Two double monochromators, one above the other, pick the wavelengths in a microplate reader, and this part keeps their optics aligned and dark; 1,200 are needed a year. From the lower grating shaft at the front face, with y to the rear, the second shaft is at z = 80, a lid at y = 94 carries both motors, and a 2 mm partition across each level at y = 40 parts its two stages, whose beams run at y = 21 and 59. Light passes the left side 28 mm below each shaft, with its slits 119 mm from the shaft; fold mirrors at x = -83.5 must be reached from the front, and a reference sensor sits inside the front at x = -68, z = 50. Port blocks on the left side take three M3 screws on each level, and the sensor's lead leaves through a 9 mm bush in the top at x = -42, y = 12. A foot takes M4 screws at (x, z) = (-33, -30) and (17, -30) in front, the deck lies at z = -53 and a side wall at x = 41, and motors, lamp and detector add 0.65 kg.

This is a deep box with two chambers, whose faces set the optical distances. Milled from solid, 2 x 139.5 x 75 x 89 of 149.5 x 165 x 94 mm, about 80%, would become chips. So I cast it in A356 in a metal mould and mill only what needs to be accurate. Black paint darkens it.

Both chambers open to the rear, and 1° of draft lets the core out. The front wall is 5 mm. The left face is milled at x = -115.5, which puts the slits √(115.5² + 28²) = 119 mm from the shaft. The rear face is milled for the lid.

The chambers' corners have 10 mm radius, which leaves metal for the lid's M3 threads.

Three posts on each level rise from the front wall to y = 39 and carry the partition. Two of the lower ones also give the front foot's M4 threads 9 mm of depth, which the wall alone couldn't. Windows of 18 x 12 mm in the front give access to the fold mirrors. They sit at x = -68, 15.5 mm to the right of the mirrors, because the front mirrors' mounts reach to x = -77.3 and would leave a gap of only 2.6 mm in windows straight ahead of the mirrors. Beside the mounts, a bent swab gets round to the front mirrors' faces. The rear mirrors sit behind the partition, so I ask the partition's designer for an opening of 18 x 12 mm at x = -68 on each level, in line with the window and shut from the front by a black rubber plug.

The model, in CadQuery:

```python
"""Monochromator housing."""

from math import radians, tan
import cadquery as cq

PITCH = {3: 0.5, 4: 0.7, 5: 0.8, 6: 1, 12: 1}
CLEAR = {3: 3.4, 4: 4.5, 6: 6.6}
DRAFT = 1
DIODE_D = 9
LEVELS = (0, 80)
MONO_X = (-115.5, 34)
MONO_Z = (-48, 117)
MONO_D = 94
MONO_WALL = 5
ROOM_X = (-111, 28.5)
ROOM_Z = (-43, 32)
ROOM_R = 10
MIDDLE = 40
BEAM = 19
PARTITION_T = 2
PORT_Z = -28
BEAMS = (MIDDLE - BEAM, MIDDLE + BEAM)
FOLD_X = -83.5
WINDOW_X = FOLD_X + 15.5  # beside the fold mirrors' mounts, which reach to x = -77.3
COVER_SCREWS = [(-14.5, 0), (14.5, 0)]
LABEL = (-5.5, 20, 42, 23)
FOOT_X = -8
FOOT_SCREWS = (-25, 25)
FOOT_SCREW_Z = -30
POSTS = [(FOOT_X + x, FOOT_SCREW_Z) for x in FOOT_SCREWS] + [(-55, 20)]
LID_SCREWS = [(x, z) for x in (-110.5, 28.5) for z in (-42.5, 34.5, 111.5)]
REFERENCE_X, REFERENCE_SCREWS, REFERENCE_LEAD = -68, (45, 55), (-42, 12)
PORT_FIXING = [(10, -38), (70, -38), (47, -8)]
SIDES = (-1, 1)


def shifted(points, z):
    """A pattern moved up to its tier."""
    return [(a, b + z) for a, b in points]


def drill(body, face, points, d, depth, way=1):
    """Holes from a workplane, along its normal (way=1) or against it (way=-1)."""
    return body.cut(face.pushPoints(points).circle(d / 2).extrude(way * depth))


def tap(body, face, points, d, depth, way=1):
    """Blind threads, with the core hole running on below them."""
    body = drill(body, face, points, d, depth, way)
    return drill(body, face, points, d - PITCH[d], depth + 3 * PITCH[d], way)


def mono_plane(y):
    """Workplane across the housing, with x and z as in the product; it looks to the front."""
    return cq.Workplane("XZ", origin=(0, y, 0))


def handed(side, y):
    """The lower level's port screws are the upper level's, mirrored about the partition."""
    return MIDDLE + side * (y - MIDDLE)


def port_fixing(side):
    return [(handed(side, y), z) for y, z in PORT_FIXING]


def rounded(width, height, r, points):
    return cq.Sketch().push(points).rect(width, height).reset().vertices().fillet(r)


def mono_casting(stock=4.5):
    """Two chambers, one above the other, open to the rear; the left face has machining stock.
    The rear face is drawn as milled, and needs 1.5 more in the mould."""
    outline = rounded(
        MONO_X[1] - MONO_X[0] + stock,
        MONO_Z[1] - MONO_Z[0],
        3,
        [((MONO_X[0] - stock + MONO_X[1]) / 2, sum(MONO_Z) / 2)],
    )
    chambers = rounded(
        ROOM_X[1] - ROOM_X[0],
        ROOM_Z[1] - ROOM_Z[0],
        ROOM_R,
        [(sum(ROOM_X) / 2, sum(ROOM_Z) / 2 + z) for z in LEVELS],
    )
    casting = mono_plane(MONO_D).placeSketch(outline).extrude(MONO_D, taper=DRAFT)
    casting = casting.cut(
        mono_plane(MONO_D).placeSketch(chambers).extrude(MONO_D - MONO_WALL, taper=DRAFT)
    )
    casting = casting.edges().filter(lambda e: abs(e.Center().y - MONO_WALL) < 0.1).fillet(1.5)

    for z in LEVELS:
        posts = (
            mono_plane(MIDDLE - PARTITION_T / 2)
            .pushPoints(shifted(POSTS, z))
            .circle(8.5 / 2)
            .extrude(MIDDLE - MONO_WALL, taper=-DRAFT)
        )
        casting = casting.union(posts)

    # Pockets in the front face, sketched as (z, x) and cut toward the rear
    windows = rounded(12, 18, 3, [(z, WINDOW_X) for z in LEVELS])
    casting = casting.cut(
        cq.Workplane("ZX").placeSketch(windows).extrude(MONO_WALL, taper=3 * DRAFT)
    )
    label = rounded(LABEL[3], LABEL[2], 5, [(LABEL[1], LABEL[0])])
    return casting.cut(cq.Workplane("ZX").placeSketch(label).extrude(0.8, taper=10))


def make_mono_housing():
    front = mono_plane(0)
    rear = mono_plane(MONO_D)
    partition = mono_plane(MIDDLE - PARTITION_T / 2)
    left = cq.Workplane("YZ", origin=(MONO_X[0], 0, 0))
    top = cq.Workplane("XY", origin=(0, 0, MONO_Z[1]))

    housing = mono_casting().cut(left.rect(400, 400).extrude(-20))
    housing = tap(housing, rear, LID_SCREWS, 3, 8)
    housing = tap(housing, front, POSTS[:2], 4, 9, way=-1)
    for z, side in zip(LEVELS, SIDES):
        housing = tap(housing, partition, shifted(POSTS, z), 3, 7)
        cover_screws = [(WINDOW_X + x, z + dz) for x, dz in COVER_SCREWS]
        housing = drill(housing, front, cover_screws, 3, MONO_WALL, way=-1)
        housing = drill(housing, left, [(y, PORT_Z + z) for y in BEAMS], 7, 8)
        housing = drill(housing, left, shifted(port_fixing(side), z), 3, 11)
    reference = [(REFERENCE_X, z) for z in REFERENCE_SCREWS]
    housing = drill(housing, front, reference, 6, 3, way=-1)
    housing = drill(housing, front, reference, CLEAR[3], MONO_WALL, way=-1)
    return drill(housing, top, [REFERENCE_LEAD], DIODE_D + 0.1, 8, way=-1)


result = make_mono_housing()
```
